The piston of this air cylinder runs in a 50 mm bore between two stops 171 mm apart, and its length must leave 150.6 of travel, within 0.05. It sits on a 13.95 mm stem, clamped between two 25 mm sleeves with about 8 kN, and an O-ring 14 x 1.5 seals the stem on the rod side. It carries three rings: a seal (42 inside, 2.8 wide), a split magnet (42 inside, 49 outside, 4 wide) and a split wear ring (46.8 inside, 49.8 outside, 5 wide). The stops are flat rings from 39.6 mm outward, with a thin lip beyond 47.6 that must not be struck. A hard landing gives 30 kN. We build 20,000 a year.

The stops and the travel fix the length at 171 - 150.6 = 20.4 mm, and three grooves must share it. They are 3.2, 4.2 and 5.2 wide, which gives each ring some side play and leaves lands of 1.4 to 2.4.

The body is 49.4 across, 0.3 clear of the bore all round. The wear ring has only 0.1, so it touches first and the metal doesn't. Chamfers of 1 mm bring the end faces to 47.4 and keep them off the stop's thin lip. A recess 16.4 across and 2 deep takes the O-ring.

It is turned from 6061-T6 bar, with bore, lands and grooves cut in one chucking. If the seal's groove left only the ring inside 42 mm to carry 30 kN, that would see about 200 MPa, still below yield.

The model, in CadQuery:

```python
"""Piston."""

import cadquery as cq

BORE = 50
STROKE = 150  # +1/0
STROKE_OVER = 0.6  # puts the stroke in the middle of its band once the tie rods have squeezed the barrel
TRAVEL = STROKE + STROKE_OVER
BODY = 94 + STROKE
EDGE, SMALL_EDGE = 0.5, 0.3  # lead-ins and edge breaks
COVER = 31.5
SPIGOT = 5
BARREL = BODY - 2 * COVER
PISTON_D = BORE - 0.6
PISTON = BARREL - 2 * SPIGOT - TRAVEL
PISTON_EDGE = 1  # keeps it off the lip of the barrel gasket's groove
STEM_BORE = 14
PISTON_GASKET_D, PISTON_GASKET = 16.4, 2
SEAL_GROOVE_D, SEAL_GROOVE, SEAL_AT = 42, 3.2, 4
MAGNET_GROOVE_D, MAGNET_GROOVE, MAGNET_AT = 42, 4.2, 9.7
WEAR_GROOVE_D, WEAR_GROOVE, WEAR_AT = 46.8, 5.2, 15.8

piston = (
    cq.Workplane("XY")
    .circle(PISTON_D / 2)
    .extrude(PISTON)
    .edges("%CIRCLE")
    .chamfer(PISTON_EDGE)
    .faces(">Z")
    .workplane()
    .hole(STEM_BORE)
    .faces("<Z")
    .workplane()
    .hole(PISTON_GASKET_D, PISTON_GASKET)
    .faces(">Z")
    .edges(cq.selectors.RadiusNthSelector(0))
    .chamfer(EDGE)
    .faces("<Z")
    .edges(cq.selectors.RadiusNthSelector(0))
    .chamfer(SMALL_EDGE)
)

for d, width, z in ((SEAL_GROOVE_D, SEAL_GROOVE, SEAL_AT), (MAGNET_GROOVE_D, MAGNET_GROOVE, MAGNET_AT), (WEAR_GROOVE_D, WEAR_GROOVE, WEAR_AT)):
    groove = cq.Workplane("XY", origin=(0, 0, z)).circle(BORE / 2).circle(d / 2).extrude(width / 2, both=True)
    piston = piston.cut(groove)

result = piston
```
